This shaft joins a gear to a propeller in a toy quadcopter and must cost very little, since 800,000 are needed a year. Heights count from the gear's lower face: the gear has a 1.5 mm bore 4.45 mm long, bronze bushes of 1.5 mm bore lie at 4.5 to 6.5 and 19.4 to 21.4 mm, and the propeller's hub has a 1.3 mm bore from 34.6 mm to its closed end at 40 mm and a 1.4 mm safety screw that crosses at 32.4 mm, 1.28 mm off the axis. A pad 0.95 mm below the gear carries the shaft at rest and while the propeller is pushed on; the shaft turns at 6,600 rpm with up to 8.1 mN m and 0.48 N of lift, and it goes in from below, through the gear and both bushes.

At this volume the shaft is headed from 1.5 mm stainless wire in one blow, which also sizes the journal, and its knurls and groove are rolled in one pass. Nothing is turned or ground.

The head, 2.6 mm across and 0.7 thick, carries the gear and stands 0.3 mm above the pad when the rotor lifts. A knurl of 1.52 mm grips the gear's bore. The journal is 1.44 mm, which leaves 0.06 mm in the bushes.

The upper knurl has to pass through those bushes, so the tip is thinner, at 1.32 mm, still 0.02 over the propeller's bore. A knurl also lets the propeller go on at any angle.

The safety screw lies across a round groove, 1.16 mm at its floor, so the shaft may be turned any way. Where the screw enters the journal it is 2 x √(0.7² - 0.56²) = 0.84 mm wide, so in a groove of 0.7 mm it would foul both edges by 0.07 mm. The groove is therefore 1 mm wide (`GROOVE_W`), which leaves 0.08 mm on each side. Peak torque there gives 16 x 8.1 / (3.14 x 1.16³) = 26 MPa, which is low for this steel.

The part in CadQuery (millimetres):

```python
"""Rotor shaft. The gear sits on the head; the propeller is pushed on until the tip bottoms in its hub."""

import cadquery as cq

GEAR_Z = 2.6
GEAR_BORE = 1.5
SHAFT_D = 1.44
SHAFT_L = 40
SHAFT_HEAD_D = 2.6
SHAFT_HEAD_H = 0.7
SHAFT_POINT = 0.2
KNURL_TIGHT = 0.02  # both straight knurls are drawn at their mean diameter, this much over their bores; their crests bite 0.05 deeper
GEAR_KNURL_L, TIP_KNURL_L, STEP_L = 4, 5.4, 0.2  # the tip is thinner, so that its knurl passes through the bushes
GROOVE_Z, GROOVE_D, GROOVE_W = 35, 1.16, 1  # the knurl drives and holds the propeller; its screw lies across this rolled groove as a safety, whichever way the shaft is turned
HUB_SEAT_D = 1.3


def shaft_steps():
    """The shank as (radius, z), from the head up: the gear's knurl, the journal, and the propeller's knurl."""
    gear, tip, shoulder = (GEAR_BORE + KNURL_TIGHT) / 2, (HUB_SEAT_D + KNURL_TIGHT) / 2, SHAFT_L - TIP_KNURL_L - STEP_L
    return [(gear, 0), (gear, GEAR_KNURL_L), (SHAFT_D / 2, GEAR_KNURL_L + STEP_L), (SHAFT_D / 2, shoulder - STEP_L), (tip, shoulder),
            (tip, SHAFT_L - SHAFT_POINT), (tip - SHAFT_POINT, SHAFT_L), (0, SHAFT_L)]


groove = (
    cq.Workplane("XY", origin=(0, 0, GROOVE_Z - GEAR_Z - GROOVE_W / 2))
    .circle(SHAFT_D)
    .circle(GROOVE_D / 2)
    .extrude(GROOVE_W)
)

shaft = (
    cq.Workplane("XZ")
    .polyline([(0, -SHAFT_HEAD_H), (SHAFT_HEAD_D / 2, -SHAFT_HEAD_H), (SHAFT_HEAD_D / 2, 0), *shaft_steps()])
    .close()
    .revolve(360, (0, 0, 0), (0, 1, 0))
    .cut(groove)
    .faces("<Z")
    .edges()
    .fillet(SHAFT_POINT)
)

result = shaft
```
